- One small gear, used in three places on the shaft of a toy flywheel; 150,000 a year.
- The kit's gearbox fixes 10 teeth of module 0.5 and a 20° pressure angle.
- In the driving place it meshes with a plastic wheel of 48 teeth at a centre distance of 14.7 mm. That wheel's face runs from 1.8 to 4.1 mm above the shaft's shoulder.
- The shaft is steel, 2.00 mm plain and 2.06 mm over its knurl. Each place offers 4.5 mm of it.
- Worst torque 0.025 N m, at up to about 7,000 rpm. It must not slip.
- A housing part with a 7 mm hole has to lift off over it.
- Tapped on by hand, with a drop of oil.

Ten standard teeth would be undercut at 20°, and thin at the root where the load bends them. The centre distance of 14.7 mm is 0.2 mm more than standard, which leaves room to shift the profile out by 0.4 modules and nearly clears the undercut. The tips then reach 6.3 mm across, inside the 7 mm hole.

I mould it in acetal, which runs well against another plastic gear when oiled. The worst tooth force is 25 N mm / 2.5 mm = 10 N. Over the 2.3 mm that mesh, that is about 10 / (2.3 × 0.5 × 0.3) = 29 MPa, roughly half of what acetal stands. The roots are rounded right across.

The bore is 1.96 mm, held to 0.035 mm each way. It is tight on the plain shaft, and the knurl bites in by 0.1 mm. About 1.1 mm of wall is left under the tooth roots to carry that press. Both ends of the bore have a lead-in.

The part in build123d (millimetres):

```python
"""Pinion."""

import functools
import math
from build123d import *

INSIDE_R = 0.6
PRESS = 0.04  # a steel or brass part in a full round seat
PRESSURE_ANGLE = 20
BACKLASH = 0.06  # off each tooth
ROOT_ROUND = 0.45  # modules; the roots are rounded right across
MODULE = 0.5
PINION_TEETH = 10
PINION_SHIFT = 0.4
PINION_ADDENDUM = 1.28  # modules over the pitch circle
PINION_L = 4.5
SHAFT_END_D = 2
STEP_CHAMFER = 0.15
PINION_BORE = SHAFT_END_D - PRESS  # the gears are tight on the plain shaft, and the knurl bites into them


def polar(radius, angle):
    return (radius * math.cos(math.radians(angle)), radius * math.sin(math.radians(angle)))


def level(z):
    return Plane.XY.offset(z)


def outline(*points, plane=Plane.XZ, rounded=(), radius=INSIDE_R):
    """A face through the points; a pair of points is an arc through the first to the second."""
    with BuildSketch(plane) as face:
        with BuildLine():
            here = points[0]
            for step in (*points[1:], points[0]):
                if isinstance(step[0], tuple):
                    ThreePointArc(here, *step)
                    here = step[1]
                elif step != here:
                    Line(here, step)
                    here = step
        make_face()
        for corner in rounded:
            fillet(face.vertices().sort_by_distance((*corner, 0))[0], radius)
    return face.sketch


def toothed(module, teeth, z, shift=0, addendum=1, tip_round=0):
    """An involute gear's outline with round roots, and a tooth on +x."""
    angle = math.radians(PRESSURE_ANGLE)
    pitch = module * teeth / 2
    base, root, tip = pitch * math.cos(angle), pitch + module * (shift - 1.25), pitch + module * addendum
    thickness = module * (math.pi / 2 + 2 * shift * math.tan(angle)) - BACKLASH

    def flank(radius, at, side):
        roll = math.acos(base / radius)
        return polar(radius, at + side * math.degrees(thickness / (2 * pitch) + math.tan(angle) - angle - math.tan(roll) + roll))

    low, step = max(base, root + ROOT_ROUND * module), 360 / teeth
    middle = (low + tip) / 2
    points = [flank(low, 0, -1)]
    for k in range(teeth):
        at, following = k * step, (k + 1) % teeth * step
        crest = (polar(tip + tip_round, at), flank(tip, at, 1)) if tip_round else flank(tip, at, 1)
        points += [(flank(middle, at, -1), flank(tip, at, -1)), crest, (flank(middle, at, 1), flank(low, at, 1)), (polar(root, at + step / 2), flank(low, following, -1))]
    return outline(*points, plane=level(z))


def bore(diameter, low, high):
    """A gear's bore, with a lead-in at each end."""
    radius, lead = diameter / 2, STEP_CHAMFER
    return outline((0, low), (radius + lead, low), (radius, low + lead), (radius, high - lead), (radius + lead, high), (0, high))


@functools.cache
def make_pinion():
    """Neither end runs on anything."""
    with BuildPart() as pinion:
        extrude(toothed(MODULE, PINION_TEETH, 0, PINION_SHIFT, PINION_ADDENDUM), PINION_L, dir=(0, 0, 1))
        revolve(bore(PINION_BORE, 0, PINION_L), Axis.Z, mode=Mode.SUBTRACT)
    return pinion.part


result = make_pinion()
```
